A drone's cargo hangs in straps from a deck plate only 1.5 mm thick, and this bar lies under the plate to stop its side edges from being pulled down, by up to 150 N at each end if the cross strap alone holds the 14 kg load at 2 g. Measured from the drone's centre, it rests in notches 25.2 mm wide and 10 mm deep in two beams, each 15 mm wide and centred 42 mm to either side, with the plate flush on top; the strap passes over the plate's edges at 152 mm. One strap anchor sits at 138 mm on one side, with 3.4 mm holes in the plate 9 mm to each side of the bar's centre line, and 60 bars are needed a year.

The notches and the plate fix the outside at 25 x 10 mm, which leaves 0.2 mm of play in width. What remains open is the wall, the length and the hold.

A box tube of 6061 with 1.5 mm walls is enough. Its ends stick out past the beams, and 150 N at 110 mm from a beam's centre gives 16.5 N m. With a section modulus of 291 mm³ that is 57 MPa. A solid bar would weigh about two and a half times as much for strength that isn't needed.

The length is 294 mm, so each end stops 5 mm inside the plate's edge and a strap that hangs straight down clears it. Round a narrow load the strap slopes inward, and past 28° from upright it rubs on the lower edge of the bar's end, 10 mm below the plate. A sharp sawn edge there could cut the webbing, so the upper and lower edges of both ends are filed to a 1 mm radius and the upright ones to 0.5 mm. The bar fits either way up. The strap pulls the plate down onto the bar, so the bar needs no fastening at the far end.

Two 3.4 mm holes go right through at 138 mm on the anchor's side. The anchor's screws pass through them and hold the bar lengthwise. Making it is two saw cuts, one drilling jig and the filing of the ends.

The model, in build123d:

```python
"""Cross bar."""

from build123d import *

CLEAR = {2.2: 2.5, 2.9: 3.2, 3: 3.4, 4: 4.5, 5: 5.5}  # clearance holes
CARGO_HALF = (152, 202)
CROSS_BAR = (25, 10, 1.5)
CROSS_BAR_L = 294
CROSS_BAR_END_R = 1  # filed, since a strap round a narrow load rubs on the ends
BOX_CORNER_R = 0.5  # as extruded
KEEPER_IN = 14
KEEPER_SCREW = 9
TAIL_KEEPER = (78, -184)
UP = (Align.CENTER, Align.CENTER, Align.MIN)


def drill(points, d, z0, z1, plane=Plane.XY):
    """Holes along a plane's normal, from z0 to z1."""
    with Locations(*[plane.location * Pos(x, y, z0) for x, y in points]):
        Cylinder(d / 2, z1 - z0, align=UP, mode=Mode.SUBTRACT)


KEEPERS = [Pos(0, KEEPER_IN - CARGO_HALF[1], 0), Rot(0, 0, -90) * Pos(0, KEEPER_IN - CARGO_HALF[0], 0)]
TAIL_PLACE = Pos(*TAIL_KEEPER, 0) * Rot(0, 0, 90)
KEEPER_HOLES = [(-KEEPER_SCREW, 0), (KEEPER_SCREW, 0)]
KEEPER_BOLTS = [tuple((k * Pos(*p)).position)[:2] for k in [*KEEPERS, TAIL_PLACE] for p in KEEPER_HOLES]


CROSS_BAR_BOLTS = KEEPER_BOLTS[2:4]

# A rectangular tube along x with its top on z = 0; its ends are rounded before its long corners, whose radius is smaller
width, height, wall = CROSS_BAR
with BuildPart() as bar:
    with BuildSketch(Plane.XZ), Locations((0, -height / 2)):
        RectangleRounded(CROSS_BAR_L, height, CROSS_BAR_END_R)
    extrude(amount=width / 2, both=True)
    for side in (0, -1):
        fillet(bar.edges().group_by(Axis.Y)[side], BOX_CORNER_R)
    with Locations((0, 0, -height / 2)):
        Box(CROSS_BAR_L, width - 2 * wall, height - 2 * wall, mode=Mode.SUBTRACT)
    drill(CROSS_BAR_BOLTS, CLEAR[3], -CROSS_BAR[1], 0)

result = bar.part
```
